The wide finger of a mower's gripper scoops toys, hoses and can handles off the lawn against a narrower thumb; 3,000 a year. Its gripping face is z = 0, x runs toward the tip, and a 3 mm rubber sheet will form that face. Two 4 mm pins, parallel to the face and square to x, carry the finger at x = −29, z = 25 and at x = −9, z = 8. They are held in pairs of links whose inner sides are 7.4 mm apart, and the finger turns on them. The grip presses with 40 N, at worst on the tip, 46 mm out. It scrapes over soil and stones in the wet.

A paddle with a tongue behind it needs two directions of wall in one piece, which a die casting in A380 gives, painted against wet soil.

The paddle is 50 mm long and about 40 mm at its widest, so a loose hose or a ball doesn't roll off. It is 7 mm thick, cored 3.5 mm deep from the pad's side in two pockets with a rib between. That saves weight and keeps the wall even, and the rubber covers the pockets.

The tongue is 7 mm thick at the paddle and thins with its draft, so it runs between the links with 0.25 mm each side at the nearer pin and 0.43 mm at the farther. It sweeps back over both pins, whose holes are reamed to 4.03 mm so that the finger swings freely. With 40 N on the tip, the bending at the nearer pin is 40 × 55 = 2.2 N m. The section there, less its hole, has about 160 mm³, so the stress is near 14 MPa. The paddle is weaker where its rear pocket begins, near x = 0. The bending there is 40 × 46 = 1.84 N m, and the 3.5 mm floor alone, about 25 mm wide, has 25 × 3.5² / 6 = 51 mm³, so the stress is near 36 MPa. A380 yields near 160 MPa. The rest is in hand for knocks.

The part in CadQuery (millimetres):

```python
"""Finger."""

import math
import cadquery as cq

DRAFT = math.tan(math.radians(1))
LEAST_DRAFT = math.tan(math.radians(0.6))
FINGER_PINS = ((-29, 25), (-9, 8))
PADDLE = ((46, 15, 13), (18, 21, 20), (-4, 11, 6))
PAD_T = 3
PADDLE_T = 7
TONGUE_T = 7
FINGER_PIN_D = 4
SIDE_VIEW = "XZ"


def whole(half):
    """The outline of which this is the left half, from front to back."""
    return [*half, *((x, -y, r) for x, y, r in reversed(half) if y)]


def outline(corners, inset=0, z=0):
    """A wire through convex corners (x, y, radius), anticlockwise, moved in by inset."""
    points, bends = [cq.Vector(x, y, z) for x, y, _ in corners], []
    for k, point in enumerate(points):
        back = (points[k - 1] - point).normalized()
        on = (points[(k + 1) % len(points)] - point).normalized()
        half, middle = math.acos(back.dot(on)) / 2, (back + on).normalized()
        tip = point + middle * (inset / math.sin(half))
        r = corners[k][2] - inset
        bends.append((
            tip + back * (r / math.tan(half)),
            tip + middle * (r / math.sin(half) - r),
            tip + on * (r / math.tan(half)),
        ))
    edges = []
    for k, (start, middle, end) in enumerate(bends):
        edges.append(cq.Edge.makeThreePointArc(start, middle, end))
        edges.append(cq.Edge.makeLine(end, bends[(k + 1) % len(bends)][0]))
    return cq.Wire.assembleEdges(edges)


def lofted(corners, *levels):
    """A solid through the outline at each (height, inset)."""
    return cq.Workplane(obj=cq.Solid.makeLoft([outline(corners, inset, z) for z, inset in levels], True))


def drafted(corners, z0, z1):
    """A solid that narrows from z0 toward z1."""
    return lofted(corners, (z0, 0), (z1, DRAFT * abs(z1 - z0)))


FINGER_HEEL = ((-15, PAD_T), (FINGER_PINS[0][0] - 6, FINGER_PINS[0][1] - 3))


def finger_casting(blade):
    """z points away from the pad's face, which is z = 0."""
    (u, v), back, (tip, middle, root) = FINGER_PINS[0], PAD_T + PADDLE_T, blade
    waist = middle[1] - 3.4
    height = v + 8 - PAD_T
    inset = LEAST_DRAFT * height

    side = (
        cq.Workplane(SIDE_VIEW)
        .polyline([(4, PAD_T), (4, back - 1), (-8, 15), (u - 2, v + 7), *FINGER_HEEL[::-1]])
        .close()
        .extrude(10, both=True)
    )
    side = side.edges(cq.selectors.NearestToPointSelector((-8, 0, 15))).fillet(6)
    side = side.edges(cq.selectors.NearestToPointSelector((u - 2, 0, v + 7))).fillet(5)

    finger = (
        cq.Workplane("XY", origin=(0, 0, PAD_T))
        .rect(100, TONGUE_T)
        .workplane(offset=height)
        .rect(100 - 2 * inset, TONGUE_T - 2 * inset)
        .loft(ruled=True)
        .intersect(side)
        .union(lofted(whole(blade), (PAD_T, 0), (back - 2, 0.1), (back, 2)))
    )
    for half in (
        ([size - 3 for size in tip], (middle[0] + 3, waist, 1)),
        ((middle[0] + 0.5, waist, 1), (root[0] + 2.5, root[1] - 2.4, 3)),
    ):  # cored out behind the pad
        finger = finger.cut(drafted(whole(half), PAD_T, back - 3.5))
    return finger


blade = PADDLE

finger_holes = (
    cq.Workplane(SIDE_VIEW)
    .pushPoints(FINGER_PINS)
    .circle((FINGER_PIN_D + 0.03) / 2)
    .extrude(TONGUE_T, both=True)
)

result = finger_casting(blade).cut(finger_holes)
```
